Each wheel of a tracked robot runs on a fixed stub that stands out from one side of a 3 mm aluminium plate.

Datum: the plate's outer face, distances outboard.
- An M4 x 8 screw from behind the plate draws the stub tight; at some wheels the screw passes a slot and a 0.8 mm washer.
- Two flanged ball bearings, 4 mm bore, with inner rings 5.6 mm in outside diameter. The pair's outer faces lie at 13.5 and 36.5 mm.
- The inner rings slide on by hand. They are kept from coming off by an M2.5 x 6 screw with a 5 mm head, which must never squeeze the bearings.
- Worst load 142 N across the stub at 25 mm, with the drive stalled.
- Both screws are tightened and undone at the bench with hand tools.
- Dry, dusty floors.
- 10,000 a year.

The weakest section is where the 4 mm journal meets its shoulder: 142 N × 11.5 mm / 6.1 mm³ = 268 MPa. Bright C45, with a yield near 500 MPa, carries that.

The stub is turned from 10 mm hexagon bar, and the hexagon is left as a 4 mm foot. It takes a spanner against both screws. It also spreads the load: holding 3.55 N m on a 9.8 mm face needs about 725 N of clamping, where the 7 mm shank alone would need about 1,000 N.

The shank is chamfered to 5.4 mm at the shoulder, so it touches only the inner ring. The journal is turned to 3.96 mm and nickel plated, which leaves a sliding fit.

The total length is 36.8 mm, 0.3 mm beyond the bearings, so the end screw seats on the stub and not on them. The M4 thread is 7.5 mm deep, the M2.5 thread 7 mm.

CAD program (build123d, mm):

```python
"""Axle. Turned from hexagon bar. z = 0 butts against the side plate."""

from math import radians, tan
from build123d import *

SHEET = 2.0  # each of the wheel's two discs, which hold the bearings
WHEEL_GAP = 17.0
BEARING_FLANGE_W = 1.0
PLATE_Y, TRACK_Y = 105.0, 130.0  # the plates' outer faces, the line of the wheels
WHEEL_MID = TRACK_Y - PLATE_Y  # along the axles, from the plate
AXLE_D, AXLE_SHOULDER_D = 7.0, 5.4  # the shoulder touches the inner ring only
JOURNAL_D = 3.96  # +-0.008; plated it is 4 e8, and slides in the bearings with 0.014 to 0.038 of play
FOOT_AF, FOOT_L = 10.0, 4.0  # the hexagon takes a spanner, and spreads the wheel's moment into the plate
BEARING_SPAN = WHEEL_GAP + 2 * SHEET + 2 * BEARING_FLANGE_W
SHOULDER_L = WHEEL_MID - BEARING_SPAN / 2
END_FLOAT = 0.3  # so that the end screw never loads the bearings
AXLE_L = SHOULDER_L + BEARING_SPAN + END_FLOAT
FOOT_FACE_D, FOOT_EDGE, LEAD_IN = 9.8, 1.0, 0.3
M4_TAP, END_TAP = (4.0, 7.5, 9.8), (2.5, 7.0, 8.6)  # thread, its depth, the drill's depth
TAP_DRILL = {2.5: 2.05, 3.0: 2.5, 4.0: 3.3}


def drilled(d, depth):
    """Half the section of a drilled hole with its 118 degree point, as (r, depth)."""
    return [(d / 2, depth), (0, depth + d / 2 / tan(radians(59)))]


def tapped(d, thread, depth):
    return [(d / 2, 0), (d / 2, thread), (TAP_DRILL[d] / 2, thread), *drilled(TAP_DRILL[d], depth)]


r, journal, edge = AXLE_D / 2, JOURNAL_D / 2, (AXLE_D - AXLE_SHOULDER_D) / 2
face, corner = FOOT_FACE_D / 2, FOOT_FACE_D / 2 + FOOT_EDGE
outside = [(face, 0), (corner, FOOT_EDGE), (corner, FOOT_L - FOOT_EDGE), (face, FOOT_L), (r, FOOT_L), (r, SHOULDER_L - edge), (r - edge, SHOULDER_L),
           (journal, SHOULDER_L), (journal, AXLE_L - LEAD_IN), (journal - LEAD_IN, AXLE_L)]
with BuildPart() as axle:
    with BuildSketch(Plane.XZ):
        Polygon(*outside, *[(x, AXLE_L - z) for x, z in tapped(*END_TAP)], *tapped(*M4_TAP)[::-1], align=None)
    revolve(axis=Axis.Z)
    with BuildSketch():
        RegularPolygon(FOOT_AF / 2, 6, major_radius=False)
    extrude(amount=AXLE_L, mode=Mode.INTERSECT)

result = axle.part
```
